People carry a wafer pod by two side handles, each loaded with 50 N upward; 20,000 are needed a year. A handle fits on two pillars, 240 mm apart and 115 mm from the pod's centre plane. The pillars taper from 10.6 mm across at 149 mm height to 10.2 mm at their tops, at 171 mm, and have 3.8 mm holes for screws from above. Between them the pod's side wall lies 115 mm from the centre plane, over a length of 120 mm; beyond that it stands at 127 mm, up to the corner recesses in which the pillars stand. These are open upward and outward; their walls lie 11 mm from the pillars' axes, and their floors at 138 mm height. A gloved hand needs at least 25 mm behind the grip, and nothing may reach further out than 170 mm. The pod is washed and dried at 60 °C.

The grip has to stand well outside the pillars, so the load tries to tip the handle: 50 N × 30 mm = 1.5 N·m. Screws alone would pry. Each eye therefore has a socket 22 mm deep that fits its pillar with 0.15 mm across the grip. Along the grip the socket is a slot with 1 mm of play, which takes up shrinkage over the 240 mm.

The handle is moulded in carbon-filled PC. The grip is 11 mm thick and 30 mm high, from 142.5 to 153.5 mm out, and leaves 27 mm for the fingers. A solid grip would sink and cool slowly, so four rows of slots, 3.4 mm high, core it from outside and leave a 3 mm back wall. One slide forms them, along with similar slots in the eyes. The screw heads sit in 4.5 mm deep counterbores, over 3.5 mm of plastic.

The part in build123d (millimetres):

```python
"""Handle."""

from math import radians, tan
from build123d import *

DRAFT, RIB_DRAFT = 1, 0.5


def pair(x, y):
    return [(x, y), (-x, y)]


EYE = (115, 120)
COUNTERBORE = 9.6
HANDLE_Z, HANDLE_TOP, EYE_D, EYE_SEAT, EYE_FLOOR = 149, 179, 18, 174.5, 171
HANDLE_WALL, ARM_X, GRIP_X, GRIP_OUT, GRIP_Y, GRIP_R, EYE_FACE = 4, 129, 142.5, 153.5, 68, 8, 56
SLOT_H, SLOT_PITCH, SLOT_Z, GRIP_RIB, GRIP_RIB_PITCH = 3.4, 6.2, 154.5, 2.4, 43.5
SOCKET = (11.6, 10.7)  # snug on the pod's pillar across the grip, a slot along it
SHELF_Y, SHELF_Z = 78, SLOT_Z + SLOT_PITCH + SLOT_H / 2
CLEAR = 4.9
SUB = Mode.SUBTRACT


def drafted(sketch, wide, narrow, angle=DRAFT):
    """The sketch at height wide, drawn in by the draft toward height narrow."""
    prisms = [Solid.extrude_taper(face, face.normal_at() * abs(narrow - wide), angle) for face in sketch.faces()]
    return Pos(0, 0, wide) * Part([p if p.center().Z * (narrow - wide) > 0 else p.mirror(Plane.XY) for p in prisms])


def peg(d, wide, narrow, angle=DRAFT):
    with BuildSketch() as plan:
        Circle(d / 2)
    return drafted(plan.sketch, wide, narrow, angle)


def handle_slots():
    """The slots that core out the grip and the eyes, from outside."""
    out = GRIP_OUT + 5
    rows = [(0, SLOT_Z + k * SLOT_PITCH) for k in range(4)]
    with BuildSketch() as grip:
        with Locations(rows):
            Rectangle(2 * (GRIP_Y - HANDLE_WALL - 1), SLOT_H)
        with GridLocations(GRIP_RIB_PITCH, 0, 3, 1):
            Rectangle(GRIP_RIB, 3 * HANDLE_TOP, mode=SUB)
    with BuildSketch() as eyes, Locations(rows), Locations(pair(EYE[1] + 1, 0)):
        Rectangle(14, SLOT_H + 0.3)
    return [Plane.YZ * drafted(grip.sketch, out, GRIP_X + 3, RIB_DRAFT), Plane.YZ * drafted(eyes.sketch, out, EYE[0] + EYE_D / 2 - 0.5, RIB_DRAFT)]


(x, y), outer = EYE, ARM_X + HANDLE_WALL
with BuildSketch() as plan:
    with BuildLine():
        eye = CenterArc(EYE, EYE_D / 2, EYE_FACE, 270 - EYE_FACE)
        corner = (outer, (eye @ 0).Y - (outer - (eye @ 0).X) / tan(radians(EYE_FACE)))
        FilletPolyline(eye @ 1, (ARM_X, (eye @ 1).Y), (ARM_X, GRIP_Y - HANDLE_WALL), (GRIP_X, GRIP_Y - HANDLE_WALL), (GRIP_X, 0), radius=2.5)
        Polyline((GRIP_X, 0), (GRIP_OUT, 0), (GRIP_OUT, GRIP_Y - GRIP_R))
        RadiusArc((GRIP_OUT, GRIP_Y - GRIP_R), (GRIP_OUT - GRIP_R, GRIP_Y), -GRIP_R)
        FilletPolyline((GRIP_OUT - GRIP_R, GRIP_Y), (outer, GRIP_Y), corner, eye @ 0, radius=2)
    make_face()
    mirror(about=Plane.XZ)
with BuildSketch() as shelf:
    with BuildLine():
        Polyline((GRIP_OUT - 0.5, SHELF_Y), (GRIP_OUT - 0.5, GRIP_Y - GRIP_R), (GRIP_OUT - 6, GRIP_Y - 2), (outer - 2, GRIP_Y - 2), (outer - 2, y - 2))
        TangentArc((GRIP_OUT - 0.5, SHELF_Y), (outer - 2, y - 2), tangent=(0, 1))
    make_face()
    mirror(about=Plane.XZ)
with BuildSketch() as socket:
    SlotOverall(*SOCKET, rotation=90)
with BuildPart() as handle:
    add([drafted(plan.sketch, SHELF_Z, HANDLE_TOP), drafted(plan.sketch, SHELF_Z, HANDLE_Z)])
    fillet(handle.edges().group_by(Axis.Z)[-1] + handle.edges().group_by(Axis.Z)[0], 1)
    with BuildSketch(Plane.XZ):  # the grip's rounded outer side
        with BuildLine():
            top = RadiusArc((GRIP_OUT - 5.5, HANDLE_TOP + 1), (GRIP_OUT, SHELF_Z + 4), 30)
            bottom = RadiusArc((GRIP_OUT, SHELF_Z - 1), (GRIP_OUT - 7, HANDLE_Z - 1), 20)
            Line(top @ 1, bottom @ 0)
            Polyline(bottom @ 1, (GRIP_OUT + 2, HANDLE_Z - 1), (GRIP_OUT + 2, HANDLE_TOP + 1), top @ 0)
        make_face()
    extrude(amount=y, both=True, mode=SUB)
    add(handle_slots(), mode=SUB)
    add(drafted(shelf.sketch, SHELF_Z, SHELF_Z + SLOT_PITCH - SLOT_H))
    with Locations((x, y), (x, -y)):
        add([peg(COUNTERBORE, HANDLE_TOP, EYE_SEAT), peg(CLEAR, EYE_FLOOR, EYE_SEAT), drafted(socket.sketch, HANDLE_Z, EYE_FLOOR, RIB_DRAFT)], mode=SUB)

result = handle.part
```
